Half of a truck's controls hang on a panel that must draw out rearward, fully wired. Measure left from the truck's middle, forward from the panel's rear face, and up from the floor. The body's side wall is 344 left, with M4 countersunk screws 58 and 144 forward at height 508. A cross bridge offers a face 4 forward, from height 727 up, with M6 threads 40 and 128 left at 742; as welded it may lie a few millimetres off sideways. The steering column, 25 in diameter, stands on the middle line behind the panel. From height 680 to 720 it carries a torque sensor, 18 wide, which turns with it, reaches 22 from its axis and points forward when the steering is straight. The battery's top is at 444. The panel carries a computer (170 x 88, screws 182 apart), network switch (50 x 80, 62), PLC (80 x 90, 92), safety controller (70 x 90, 82), each on two M4, and a circuit board on four M3 spacers, 100 x 60; 2.4 kg in all. Cables leave forward. Dry; 300 a year.

Two fixings at right angles, wall and bridge, suggest an L: one sheet of S235, laser cut, bent once and zinc plated. At 4 thick it takes M4 threads directly.

The main face spans from 18 to 344 left, so it passes the column with 5.5 to spare. That holds with the steering straight: turned to point left, the torque sensor stands 4 in the panel's way, so the steering must be set straight before the panel is drawn out. It runs from 476 to 756 high, clear of the battery and up over the bridge's face.

A side arm reaches 162 forward along the wall to the two countersunk screws. Its upper edge slopes down towards the front, and its top stops at 717, below the bridge. The wall sets the panel's position; the bridge screws pass through slots with 3 of float each way, which absorb the weld's error.

An opening of 292 x 40 at height 620 takes the cables forward. Computer and switch sit above it, PLC and safety controller below, with all terminals facing it. The board takes the free corner beside the column.

The part in OpenSCAD (millimetres):

```openscad
// Left panel.

$fn = 96;

eps = 0.01;

CLEAR_6 = 6.6;
BODY_HALF = 350;
WALL_T = 6;
INNER_HALF = BODY_HALF - WALL_T;
SIDE_SCREWS = [[156, 508], [242, 508]];
BRIDGE_Z = 775;
BRIDGE_DROP = 48;
PANEL_Y = 98;
PANEL_T = 4;
PANEL_Z = [476, 756];
PANEL_SCREWS = [[40, 742], [128, 742]];
PANEL_ARM = 260;
PANEL_EDGE = 18;
PANEL_FLOAT = 3;
DUCT_Z = 620;
DUCT_X = 180;
DUCT_L = 292;
DUCT_H = 40;
ROW_GAP = 40;
EAR = 12;

// Cased units: x, width, height
UPPER_ROW = [
    [-235, 170, 88],  // Computer
    [-90, 50, 80],    // Network switch
];
LOWER_ROW = [
    [-283, 80, 90],   // PLC
    [-182, 70, 90],   // Safety controller
];
BOARD_AT = [-77, 535];
BOARD_HOLES = [100, 60];

side = -1;
arm = PANEL_ARM - PANEL_Y;
top = BRIDGE_Z - BRIDGE_DROP - 10;

// Quarter turn of the bend, from the panel to the side arm.
function bend(r, steps = 24) = [
    for (i = [0 : steps])
        let (a = -90 + 90 * i / steps)
        [side * (INNER_HALF - 2 * PANEL_T + r * cos(a)), 2 * PANEL_T + r * sin(a)]
];

function reversed(points) = [for (i = [len(points) - 1 : -1 : 0]) points[i]];

// Section of the folded sheet, with an inside radius of PANEL_T.
module strip() {
    polygon(concat(
        [[side * PANEL_EDGE, 0]],
        bend(2 * PANEL_T),
        [[side * INNER_HALF, arm], [side * (INNER_HALF - PANEL_T), arm]],
        reversed(bend(PANEL_T)),
        [[side * PANEL_EDGE, PANEL_T]]
    ));
}

// Holes for the ears of a cased unit; dir is the way it stands from the duct.
module ear_holes(unit, dir) {
    for (x = [-1, 1] * (unit[1] + EAR) / 2)
        translate([unit[0] + x, DUCT_Z + dir * (ROW_GAP + 8 + unit[2] / 2)])
            circle(d = 4);
}

module panel_openings() {
    translate([side * DUCT_X, DUCT_Z])
        offset(r = 8)
            square([DUCT_L - 16, DUCT_H - 16], center = true);

    for (s = PANEL_SCREWS)
        hull()
            for (x = [-PANEL_FLOAT, PANEL_FLOAT])
                translate([side * s[0] + x, s[1]])
                    circle(d = CLEAR_6);

    for (x = [-1, 1] * BOARD_HOLES[0] / 2, z = [-1, 1] * BOARD_HOLES[1] / 2)
        translate(BOARD_AT + [x, z])
            circle(d = 3);

    for (unit = UPPER_ROW) ear_holes(unit, 1);
    for (unit = LOWER_ROW) ear_holes(unit, -1);
}

difference() {
    translate([0, 0, PANEL_Z[0]])
        linear_extrude(PANEL_Z[1] - PANEL_Z[0])
            strip();

    // The side arm ends under the bridge.
    translate([side * INNER_HALF, 0, 0])
        rotate([90, 0, 90])
            linear_extrude(4 * PANEL_T, center = true)
                polygon([
                    [arm, SIDE_SCREWS[1][1] + 20],
                    [arm + 1, SIDE_SCREWS[1][1] + 20],
                    [arm + 1, top + eps],
                    [20, top + eps],
                    [20, top]
                ]);
    translate([side * INNER_HALF - 4 * PANEL_T, -eps, top])
        cube([8 * PANEL_T, arm + 2 * eps, PANEL_Z[1] - top + eps]);

    translate([0, PANEL_T + eps, 0])
        rotate([90, 0, 0])
            linear_extrude(PANEL_T + 2 * eps)
                panel_openings();

    for (s = SIDE_SCREWS)
        translate([side * INNER_HALF, s[0] - PANEL_Y, s[1]])
            rotate([0, 90, 0])
                cylinder(d = 4, h = 4 * PANEL_T, center = true);
}
```
